Under the frame of a training multicopter hangs a 2.5 kg weight. This cover closes round it, and the landing legs pass through. Datum: centre of the frame plate's underside, depths measured down.

- Enclose a weight of 100 × 100 mm, 80 mm deep, at the centre.
- Fasten with M3 screws at (±132, ±105).
- Pass four 22 mm legs, which lean outward 22.5 degrees in the x direction. At 88 mm depth their axes are at (±98, ±75).
- The leg screws, M4 with 7.6 mm heads, and their key go in from nose and tail, along y, at x ±89.7 and 29 mm deep.
- Carry a flat 25 × 25 mm lamp, taped on and facing the tail.
- Outdoors in sun, over grass; the ground is 519 mm below the plate.
- 60 a year, with no large steel mould.

A large thin shell at 60 a year suits vacuum forming over a raised tool. ASA sheet stands the sun; the wall is drawn 2 mm throughout. Forming stretches the sheet from about 0.07 m² to 0.14 m², so it must start 4 mm thick to leave 2 mm on average. The sides lean inward all the way down, so that the shell lifts off its tool.

It is 165 mm deep, which leaves ample room round the weight. Nose and tail are cut to flats that slope 8 degrees, and the rear one takes the lamp.

A leaning leg would need an awkward oval hole in a curved wall. Instead each leg has a round boss with a level crown 89 mm down, where a plain 28 mm hole can be routed. The leg's section there is 22/cos 22.5° = 23.8 mm long, and it moves out by another 2 × tan 22.5° = 0.8 mm through the wall. With its centre at x 97.5, a 26 mm hole would leave the leg under 0.4 mm on the outer side, which is too little for a formed and routed shell. The 28 mm hole leaves over 1 mm.

A narrow lip runs round the rim and widens to 18 mm tabs at the four screws. Four 9 mm ports let the leg screws and their key in.

CAD program (CadQuery, mm):

```python
"""Belly."""

import math
import cadquery as cq

M3_CLEAR = 3.4
WALL = 2
POST_XY = (132, 105)  # the cover's four screws
BELLY_TUB = [(0, 141, 87, 161, 40, 120), (20, 139, 86, 158, 40, 119), (40, 137, 84, 155, 40, 118), (62, 132, 81, 151, 40, 114), (80, 120, 78, 144, 38, 108), (91, 98, 72, 132, 32, 96)]
BELLY_KEEL = [(95, 78, 64, 124, 28, 70), (114, 61, 56, 112, 24, 46), (136, 44, 47, 95, 18, 30), (155, 29, 37, 73, 13, 18), (165, 13, 24, 46, 7, 7)]
BELLY_FACET, BELLY_LEAN = 144, 8  # the flat at nose and tail: how far out at the rim, and its slope
BELLY_LIP, BELLY_TAB = 4, 18
COLLAR_X, COLLAR_D, COLLAR_DEPTH, COLLAR_HOLE = 97.5, 42, 89, 28  # the hole clears the leg's slant through the wall
KEY_PORT = 9  # lets a key reach a leg's screw
LOWER_Z = 519
SKID_X, SKID_Z, LEG_Y, SPLAY = 266, 25, 75, 22.5
LEG_SPAN = (13, 517)
LEG_GRIP = 36
LEG_PINCH_AT = (15, 16)


def sin(degrees):
    return math.sin(math.radians(degrees))


def cos(degrees):
    return math.cos(math.radians(degrees))


def tan(degrees):
    return math.tan(math.radians(degrees))


def corners(x, y):
    return [(x, y), (-x, y), (-x, -y), (x, -y)]


def lozenge(a, b, c, corner, nose, inset=0.0):
    """The rounded hexagon of the belly's level sections and of its lip."""
    flank = math.degrees(math.atan2(c - b, a))
    c -= inset / cos(flank)
    a -= inset
    b = c - a * tan(flank)
    points = [(a, -b, 0), (a, b, 0), (0, c, 0), (-a, b, 0), (-a, -b, 0), (0, -c, 0)]
    plan = cq.Face.makeFromWires(cq.Wire.makePolygon(points, close=True))
    plan = plan.fillet2D(nose - inset, [v for v in plan.Vertices() if abs(v.X) < 1e-6])
    return plan.fillet2D(corner - inset, [v for v in plan.Vertices() if abs(abs(v.X) - a) < 1e-6])


def dome(tiers, wall=0.0):
    """A solid through tiers of lozenges, smooth within a tier and creased between two. With wall: the room inside."""
    rows = sorted({row for tier in tiers for row in tier})
    faces = {}
    for k, row in enumerate(rows):
        before, after = rows[max(k - 1, 0)], rows[min(k + 1, len(rows) - 1)]
        below = math.degrees(math.atan2(before[1] - row[1], row[0] - before[0]))
        above = math.degrees(math.atan2(row[1] - after[1], after[0] - row[0])) if after != row else 90
        lean, mitre = ((below + above) / 2, wall / cos((above - below) / 2)) if k else (0, wall)
        level = cq.Location((0, 0, row[0] - mitre * sin(lean)))
        faces[row] = lozenge(*row[1:], inset=mitre * cos(lean)).moved(level)
    steps = [[a[-1], b[0]] for a, b in zip(tiers, tiers[1:]) if a[-1] != b[0]]
    skins = [f for tier in tiers + steps for f in cq.Solid.makeLoft([faces[row].outerWire() for row in tier]).Faces() if f.BoundingBox().zlen > 1e-3]
    return cq.Solid.makeSolid(cq.Shell.makeShell([faces[rows[0]], *skins, faces[rows[-1]]])).fix()


def stump(diameter, top, bottom, edge, lean=3):
    """A drafted round boss with a rounded crown."""
    cone = cq.Solid.makeCone(diameter / 2 + (top - bottom) * tan(lean), diameter / 2, top - bottom, cq.Vector(0, 0, bottom))
    return cq.Workplane(obj=cone).faces(">Z").edges().fillet(edge)


def belly_body(inset):
    """The belly as a solid, upside down, with its rim at z = 0."""
    reach, deep = BELLY_FACET - inset, BELLY_KEEL[-1][0] + 10
    facets = (
        cq.Workplane("YZ")
        .polyline([(side * (reach - z * tan(BELLY_LEAN)), z) for side, z in ((-1, -5), (1, -5), (1, deep), (-1, deep))])
        .close()
        .extrude(2 * BELLY_TUB[0][1], both=True)
    )
    body = cq.Workplane(obj=dome([BELLY_TUB, BELLY_KEEL], inset)).intersect(facets)
    collar = stump(COLLAR_D - 2 * inset, COLLAR_DEPTH - inset, 30, 6 - inset)
    for x, y in corners(COLLAR_X, LEG_Y):
        body = body.union(collar.translate((x, y, 0)))
    return body


def swung(x, z, degrees):
    """A point of the x-z plane, turned from x toward z."""
    return x * cos(degrees) - z * sin(degrees), x * sin(degrees) + z * cos(degrees)


def both_sides(x, y):
    return [(x, y), (-x, y)]


LEG_TOP = (LOWER_Z - SKID_Z) / cos(SPLAY)  # where the leg's axis meets the lower plate
LEG_X = SKID_X - LEG_TOP * sin(SPLAY)
LEG_MOUTH = LEG_SPAN[1] - LEG_GRIP - LEG_TOP


def by_leg(out, up):
    """A point given from the mouth of the socket that grips the right leg's top, as x, and z up from the plate's underside."""
    x, z = swung(out, LEG_MOUTH + up, SPLAY)
    return LEG_X + x, z


LEG_PINCH = by_leg(*LEG_PINCH_AT)


def belly_flange():
    """The lip with a tab for each screw"""
    lip = lozenge(*BELLY_TUB[0][1:], inset=-BELLY_LIP).outerWire()
    flange = cq.Workplane(obj=cq.Solid.extrudeLinear(lip, [], cq.Vector(0, 0, -WALL)))
    for x, y in corners(*POST_XY):
        flange = flange.union(
            cq.Workplane("XY", origin=(0.9 * x, 0.9 * y, 0))
            .slot2D(0.2 * math.hypot(x, y) + BELLY_TAB, BELLY_TAB, math.degrees(math.atan2(y, x)))
            .extrude(-WALL)
        )
    # out and back in again rounds the inner corners beside the tabs
    outline = flange.faces(">Z").val().outerWire()
    outline = outline.offset2D(BELLY_TAB / 2)[0].offset2D(-BELLY_TAB / 2)[0]
    return cq.Workplane(obj=cq.Solid.extrudeLinear(outline, [], cq.Vector(0, 0, WALL)))


screw_holes = cq.Workplane("XY").pushPoints(corners(*POST_XY)).circle(M3_CLEAR / 2).extrude(BELLY_KEEL[-1][0])
leg_holes = cq.Workplane("XY").pushPoints(corners(COLLAR_X, LEG_Y)).circle(COLLAR_HOLE / 2).extrude(BELLY_KEEL[-1][0])
key_ports = (
    cq.Workplane("XZ")
    .pushPoints(both_sides(LEG_PINCH[0], -LEG_PINCH[1]))
    .circle(KEY_PORT / 2)
    .extrude(BELLY_FACET, both=True)
)

belly = (
    belly_body(0)
    .union(belly_flange())
    .cut(belly_body(WALL))
    .cut(screw_holes)
    .cut(leg_holes)
    .cut(key_ports)
)

result = belly
```
